- Hand grip for the lever that sets a lawn edger's cutting depth.
- Fits the plain round end of a 16 mm steel tube; 104 mm of it is free.
- The hand first pulls sideways with about 15 N, then pushes forward with up to 62 N.
- Must not turn or slip off, and is never removed.
- Used with bare or gloved hands, wet and oily, in sun and frost.
- 30,000 a year.

Rubber grips both the hand and the tube, so no glue or screw is needed. The grip is moulded in EPDM, which stands up to sun and frost, though oil left on it slowly swells it. A core forms the socket and draws out of its end.

The socket is 15.6 mm, 0.4 mm under the tube, so the grip is stretched on and holds by friction. It takes the full 104 mm, and about 10 mm of solid rubber covers the middle of the tube's end.

The body is 116 mm long and 23 mm thick, with at least 3.7 mm of rubber round the tube. One side has finger hollows 22 mm apart and a horn at the top that keeps the hand from sliding off. The other side is smooth for the palm. The side faces have 2 degrees of draft from a parting line down the middle.

The model, in FreeCAD:

```python
"""Depth grip."""

import math

import FreeCAD as App
import Part
from FreeCAD import Vector

DEPTH_ENDS = (-20, 313)
GRIP_R = 209
GRIP_L, GRIP_BORE = 116, 15.6  # stretched onto the lever

X = Vector(1, 0, 0)


def flanks(corners, height, taper):
    """The tapered side faces over an outline from its corners: y, z and radius."""
    points = [Vector(0, y, z) for y, z, r in corners]
    faces, starts, ends, slants = [], [], [], []
    for i, (y, z, r) in enumerate(corners):
        before = (points[i] - points[i - 1]).normalize()
        after = (points[(i + 1) % len(points)] - points[i]).normalize()
        turn = before.getAngle(after)
        setback = r * math.tan(turn / 2)
        start = points[i] - before * setback
        slant = X * height + X.cross(before) * (height * math.tan(math.radians(taper)))
        axis = before.cross(after).normalize()
        centre = start + axis.cross(before) * r
        faces.append(Part.makeLine(start, start + slant).revolve(centre, axis, math.degrees(turn)))
        starts.append(start)
        ends.append(points[i] + after * setback)
        slants.append(slant)
    for i in range(len(points)):
        faces.append(Part.makeLine(ends[i - 1], starts[i]).extrude(slants[i]))
    return faces


fingers = [p for k in range(4) for p in ((-16.5, 5 + 22 * k, 3), (-11.5, 16 + 22 * k, 18))]
corners = [(12.5, 0, 2), (12.5, GRIP_L - 6, 14), (-6, GRIP_L, 10), (-24, GRIP_L - 5, 4), (-12, 96, 16), *fingers[:-1][::-1], (-15, 0, 1)]
faces = flanks(corners, 11.5, 2)
rim = [e for f in faces for e in f.Edges if all(abs(v.X - 11.5) < 1e-6 for v in e.Vertexes)]
faces.append(Part.Face(Part.Wire(Part.sortEdges(rim)[0])))

skin = Part.makeCompound(faces + [f.mirror(Vector(0, 0, 0), X) for f in faces])
skin.sewShape()
grip = Part.Solid(skin.Shells[0])
grip = grip.cut(Part.makeCylinder(GRIP_BORE / 2, DEPTH_ENDS[1] - GRIP_R + 1, Vector(0, 0, -1)))

result = grip
Part.show(result)
```
